Steel ballast plates ride in a box inside a pool cleaner's dirt tub. The lid must keep them dry for life and stop them rattling.
- The box is moulded in ASA. Its mouth is 83.1 × 39.1 mm with 8.6 mm corners; its rim is 2.1 mm wide.
- From rim to floor it is 16.5 mm deep. The plates, 82 × 38 mm, stack 12 mm high, and each may run about 0.2 mm thick or thin.
- The lid sits on the rim, with at least 20 mm free above it.
- Water presses on it with 0.3 bar at 3 m depth.
- Nobody opens it again.
- 100,000 a year.

Since the box is never reopened, I weld the lid on by ultrasound. That calls for the box's own plastic, so it is injection moulded in ASA.

The cap is 2.5 mm thick. Across the 39 mm mouth, taken as simply supported, 0.3 bar gives 0.75 × 0.03 × 39² / 2.5² = 5.5 MPa, which is low.

A tongue round the underside enters the mouth with 0.05 mm of play a side and centres the lid. A small ridge, 0.7 wide and 0.4 high, runs round the rim, melts first under the horn and makes the seal.

The tongue doesn't hold the plates down. If it reached to a nominal stack, three thin plates would leave a gap of 0.6 mm under it and rattle. Three thick ones would stand 0.6 mm too high, 0.2 mm more than a second 0.4 mm ridge on its end could take up, which may spoil the seal. So the tongue is only 3 mm long, and a pad of soft foam, 50 × 20 mm and 6 mm thick, is glued under the cap before welding. The room over the plates is 3.9 to 5.1 mm high, so the pad is squeezed by 15 to 35% and the tongue stays at least 0.9 mm clear of them. I ask for a foam that presses with at least 10 kPa at 15%. That is 10 N on the pad's 1000 mm², while the three plates weigh 2.8 N, so they stay down even when the cleaner is turned over, and the foam may slacken with age. The pad is a separate piece, so the model below is of the lid alone.

The part in CadQuery (millimetres):

```python
"""Ballast lid. Its tongue centres it in the box's mouth, and a ridge welds it to the rim. A foam pad, glued under the cap, holds the plates down."""

from math import radians, tan
import cadquery as cq

WALL = 3.5
THIN = 2.5  # wall of the inner mouldings
RIB_DRAFT = 0.6  # on ribs, bosses and bores
RIB = 2
DIRECTOR_W, DIRECTOR_H, DIRECTOR_FLANK = 0.7, 0.4, 30  # the ridge that melts first in an ultrasonic weld, drawn as moulded
BOTTOM_Z = 10
BALLAST_L = 82
BALLAST_W = 38
BALLAST_T = 4
BALLAST_CORNER = 8
BALLAST_STACK = 3
BALLAST_PLAY = 0.4
BALLAST_ROOM = 4.5  # over a nominal stack, for the foam pad
BALLAST_TONGUE = 3  # stays clear of the thickest stack
FLOOR_Z = BOTTOM_Z + WALL


def lean(height, angle):
    return height * tan(radians(angle))


def ballast_outline(grow=0):
    return (
        cq.Sketch()
        .rect(BALLAST_L + 2 * grow, BALLAST_W + 2 * grow)
        .vertices()
        .fillet(BALLAST_CORNER + grow)
    )


def ring(outer, inner, height, angle):
    """A ring hanging from z = 0, both its flanks narrowing it by their draft."""
    body = cq.Workplane("XY").placeSketch(ballast_outline(outer)).extrude(-height, taper=angle)
    bore = cq.Workplane("XY").placeSketch(ballast_outline(inner)).extrude(-height, taper=-angle)
    return body.cut(bore)


BALLAST_LID_Z = FLOOR_Z + BALLAST_STACK * BALLAST_T + BALLAST_ROOM
BALLAST_MOUTH = BALLAST_PLAY + lean(BALLAST_LID_Z - FLOOR_Z, RIB_DRAFT)

seam = (BALLAST_MOUTH + THIN) / 2
lid = (
    cq.Workplane("XY")
    .placeSketch(ballast_outline(BALLAST_PLAY + THIN))
    .extrude(THIN)
    .union(ring(BALLAST_MOUTH - 0.05, BALLAST_MOUTH - RIB, BALLAST_TONGUE, RIB_DRAFT))
    .union(ring(seam + DIRECTOR_W / 2, seam - DIRECTOR_W / 2, DIRECTOR_H, DIRECTOR_FLANK))
)

result = lid
```
